Across the open front of a plug-in feeder unit, the two side walls need a tie that also holds the front end of an upright divider. In mm from the unit's left edge (x), front edge (y) and underside (z), the walls' inner faces are at x 2 and 354, and their top flanges, 20 wide, have undersides at z 210 and run on the cabinet's rails at z 212, above which nothing may stand. The divider offers a top face at z 208.5 with 3.3 mm holes at x/y 176/6.5 and 183.5/6.5, and a front face at y 0.5 with one at x/z 176/195; a fixed flange on the left reaches x 52 and z 197, and a front plate's back lies at y -7. The unit weighs 6.8 kg, is handled by its frame and works in dry indoor air; 3,000 are needed a year.

The rail has to span 352 mm between the walls and give the divider two faces at right angles. An angle does both and is stiff up and down as well as fore and aft. It is laser-cut and bent from 1.5 mm DC01, which fills the step from the divider's top at z 208.5 to the flanges' undersides at z 210. Low blind-rivet heads, 1.1 mm high, then stay under the rails' level at z 212.

Each end turns back as an ear, 15 mm long, that lies flat on a wall. The right ear, 17 mm high, is spot-welded. The left ear is too low for that: it is 8.5 mm high, where a spot in 1.5 mm sheet wants some 12 mm, and the rail's top flange, 5.75 mm above the ear's middle, is in the way of a 13 mm electrode. So the left ear has a TIG fillet weld with 1.5 mm legs down its rear edge, over its full 8.5 mm. Paint follows the welding, so it covers the joints.

Left of x 168 the front face ends at z 198.5, which clears the fixed flange by 1.5 mm. To the right it goes down to z 190 and leaves 5 mm of metal below the centre of the divider's front rivet. There is also an 8 mm hole near the right end.

The part in FreeCAD (millimetres):

```python
"""Front rail. An angle that runs in under the side walls' top flanges; its ears are welded to the walls."""

import FreeCAD as App
import Part
from FreeCAD import Vector

SHEET = 2
LIGHT = 1.5
BLIND_HOLE = 3.3
WIDTH = 356
RAIL_FRONT, RAIL_TOP, RAIL_REAR, RAIL_EAR = -1, 210, 14.5, 14
RAIL_LOW, RAIL_HOLE = (198.5, 190), (8, 325.5, 7)     # its lower edge, left and right of the divider
DIVIDER = 169
RAIL_RIVETS, RAIL_FACE_RIVET = [(176, 6.5), (183.5, 6.5)], (176, 195)


def block(x0, x1, y0, y1, z0, z1):
    return Part.makeBox(x1 - x0, y1 - y0, z1 - z0, Vector(x0, y0, z0))


def rounded(shape, r, y, z):
    """Rounds the edges whose middle lies at y and z."""
    edges = [e for e in shape.Edges
             if abs(e.CenterOfMass.y - y) < 0.01 and abs(e.CenterOfMass.z - z) < 0.01]
    return shape.makeFillet(r, edges)


t = LIGHT
top, end, (shallow, deep) = RAIL_TOP - 2 * t, SHEET + 2 * t, RAIL_LOW
inside = RAIL_FRONT + t
middle = (deep + top) / 2

# The face with its two ears, bent with an inside radius of one thickness.
# The right ear is spot-welded; the left one is too low for that, and is TIG-welded down its rear edge
face = rounded(block(SHEET, WIDTH - SHEET, RAIL_FRONT, RAIL_EAR, deep, top), 2 * t, RAIL_FRONT, middle)
face = face.cut(rounded(block(SHEET + t, WIDTH - SHEET - t, inside, RAIL_EAR + 1, deep - 1, top + 1),
                        t, inside, middle))
face = face.cut(block(0, DIVIDER - 1, RAIL_FRONT - 1, RAIL_EAR + 1, deep - 1, shallow))

# The top flange and its bend
flange = rounded(block(end, WIDTH - end, RAIL_FRONT, RAIL_REAR, top - t, RAIL_TOP), 2 * t, RAIL_FRONT, RAIL_TOP)
flange = flange.cut(rounded(block(end - 1, WIDTH - end + 1, inside, RAIL_REAR + 1, top - t - 1, RAIL_TOP - t),
                            t, inside, RAIL_TOP - t))

rail = face.fuse(flange).removeSplitter()

holes = [Part.makeCylinder(d / 2, t + 2, Vector(u, v, RAIL_TOP - t - 1))
         for d, u, v in [(BLIND_HOLE, *c) for c in RAIL_RIVETS] + [RAIL_HOLE]]
holes.append(Part.makeCylinder(BLIND_HOLE / 2, t + 2,
                               Vector(RAIL_FACE_RIVET[0], RAIL_FRONT - 1, RAIL_FACE_RIVET[1]), Vector(0, 1, 0)))

result = rail.cut(holes)
Part.show(result)
```
